- Hinge-side upright of the rear door frame in an air shower. It trims the wall's edge and carries the door's stop and seal.
- Datum: the wall's outer face, the back of the frame, and the chamber's floor. The cabinet stands 2 mm behind the frame's back; shims fill that gap.
- The frame is 1934 mm high inside the wall. Head and sill meet this piece at its ends, and their face strips are 31.2 mm wide, 30 of it outward from the frame's back.
- Door leaf: 40 mm thick, 12 mm proud of the wall, its edge 5 mm from the frame's back. It weighs 35 kg.
- Seal: 10 mm wide, pressed to 5 mm behind the leaf.
- Frame screws: M5 with 15 mm washers, 50 mm deep in the wall, at heights 117, 667, 1217 and 1767. At each, a spacer tube 14 mm across and 16 mm long is tacked into the hollow stop, so that the screw can't crush it.
- Hinge screws: three M5 each, 22 mm apart, 15 mm deep, centred at 189, 1375 and 1675.
- Folding and welding errors add up to 1.6 mm.
- 300 a year.

Trim, reveal and stop can be one strip of 1.2 mm stainless 304, laser-cut and folded five times with a 2.5 mm inside radius.

From outside inward, the strip stands 12 proud to meet the leaf's face and laps the wall by 28. It then runs in as the reveal, which leaves 5 - 1.2 = 3.8 mm beside the leaf. The leaf's back is 28 deep and the pressed seal takes 5, so the stop's face lies at 33. The stop is 16 high and overlaps the leaf by 12. It runs on to 67 deep and folds back to the wall side, which makes it a stiff channel.

All thirteen screw holes are 9 mm. An M5 screw then leaves 2 mm all round, more than the 1.6 mm of error, so the frame can be set square. The face is mitred at both ends, and the stop is cut back at the top to let the head's stop pass.

The part in CadQuery (millimetres):

```python
"""Rear hinge jamb.

x runs from the frame's back toward the cabinet, y up from the jamb's middle, 967 above the chamber's floor,
and z out of the booth from the wall's outer face.
"""

import cadquery as cq

HEIGHT = 2100
SHEET = 1.2
PLATE = 2
ROOF_H = 115
FLOOR_Z = 47
ROOF_Z = HEIGHT - ROOF_H
LEAF_T = 40
FRAME_GAP = 2  # beside and above the welded frame; shims fill it and set the gaps round the leaf
OPENING_H = ROOF_Z - FLOOR_Z - FRAME_GAP - PLATE
PROUD, FRAME_LAP, FRAME_DEPTH, FRAME_R = 12, 30, 67, 2.5
FRAME_HOLE = 9
FRAME_SPACER_L = 16
DOOR_STOP = FRAME_SPACER_L + SHEET
LEAF_IN = LEAF_T - PROUD
SEAL_GAP = 5
STOP_Y = LEAF_IN + SEAL_GAP
STOP_SCREW_Y = (STOP_Y + FRAME_DEPTH) / 2
JAMB_SCREW_Z = (-850, -300, 250, 800)
HINGE_L = 140
HINGE_Z = (-743, 443, 743)
FLAG_SCREW_Y, FLAG_SCREW_PITCH = 15, 22


def pierce(x, spots, d, reach=5):
    return cq.Workplane("YZ", origin=(x, 0, 0)).pushPoints(spots).circle(d / 2).extrude(reach, both=True)


def frame_member(span):
    """The section wraps the wall's edge. Its flat faces are mitred; the cut crosses each bend squarely."""
    bend = FRAME_R + SHEET
    member = (
        cq.Workplane("XZ")
        # casing
        .moveTo(FRAME_LAP, 0)
        .lineTo(FRAME_LAP, PROUD - bend)
        .tangentArcPoint((FRAME_LAP - bend, PROUD), relative=False)
        .lineTo(FRAME_R, PROUD)
        .tangentArcPoint((-SHEET, PROUD - bend), relative=False)
        # stop
        .lineTo(-SHEET, FRAME_R - STOP_Y)
        .tangentArcPoint((-bend, -STOP_Y), relative=False)
        .lineTo(bend - DOOR_STOP, -STOP_Y)
        .tangentArcPoint((-DOOR_STOP, -STOP_Y - bend), relative=False)
        .lineTo(-DOOR_STOP, bend - FRAME_DEPTH)
        .tangentArcPoint((bend - DOOR_STOP, -FRAME_DEPTH), relative=False)
        .lineTo(0, -FRAME_DEPTH)
        # back along the other face of the sheet
        .lineTo(0, SHEET - FRAME_DEPTH)
        .lineTo(bend - DOOR_STOP, SHEET - FRAME_DEPTH)
        .tangentArcPoint((SHEET - DOOR_STOP, bend - FRAME_DEPTH), relative=False)
        .lineTo(SHEET - DOOR_STOP, -STOP_Y - bend)
        .tangentArcPoint((bend - DOOR_STOP, -STOP_Y - SHEET), relative=False)
        .lineTo(-bend, -STOP_Y - SHEET)
        .tangentArcPoint((0, FRAME_R - STOP_Y), relative=False)
        .lineTo(0, PROUD - bend)
        .tangentArcPoint((FRAME_R, PROUD - SHEET), relative=False)
        .lineTo(FRAME_LAP - bend, PROUD - SHEET)
        .tangentArcPoint((FRAME_LAP - SHEET, PROUD - bend), relative=False)
        .lineTo(FRAME_LAP - SHEET, 0)
        .close()
        .extrude(span / 2 + FRAME_LAP, both=True)
    )

    face = [(FRAME_R, -SHEET), (FRAME_R, FRAME_R), (FRAME_LAP - bend, FRAME_LAP - bend), (FRAME_LAP, FRAME_LAP - bend)]
    mitred = [(-DOOR_STOP, -DOOR_STOP), (bend - DOOR_STOP, -DOOR_STOP), (bend - DOOR_STOP, bend - DOOR_STOP), (-bend, -bend), (-bend, -SHEET), *face]
    butted = [(-DOOR_STOP, -SHEET), *face]
    sill = [(x, -span / 2 - y) for x, y in butted]
    head = [(x, span / 2 + y) for x, y in mitred]
    outline = cq.Workplane("XY").polyline(sill + head[::-1]).close().extrude(2 * FRAME_DEPTH, both=True)

    # a jamb's stop makes way for the head's
    notch = cq.Workplane("XY", origin=(-bend, span / 2 - bend, -FRAME_DEPTH)).box(
        bend, span / 2 + bend, FRAME_DEPTH - STOP_Y + FRAME_R, centered=False
    )
    return member.intersect(outline).cut(notch)


jamb_screws = [(z, -STOP_SCREW_Y) for z in JAMB_SCREW_Z]
flag_screws = [(z - HINGE_L / 4 + i * FLAG_SCREW_PITCH, -FLAG_SCREW_Y) for z in HINGE_Z for i in (-1, 0, 1)]

result = (
    frame_member(OPENING_H)
    .cut(pierce(-DOOR_STOP, jamb_screws, FRAME_HOLE))
    .cut(pierce(-SHEET, flag_screws, FRAME_HOLE))
)
```
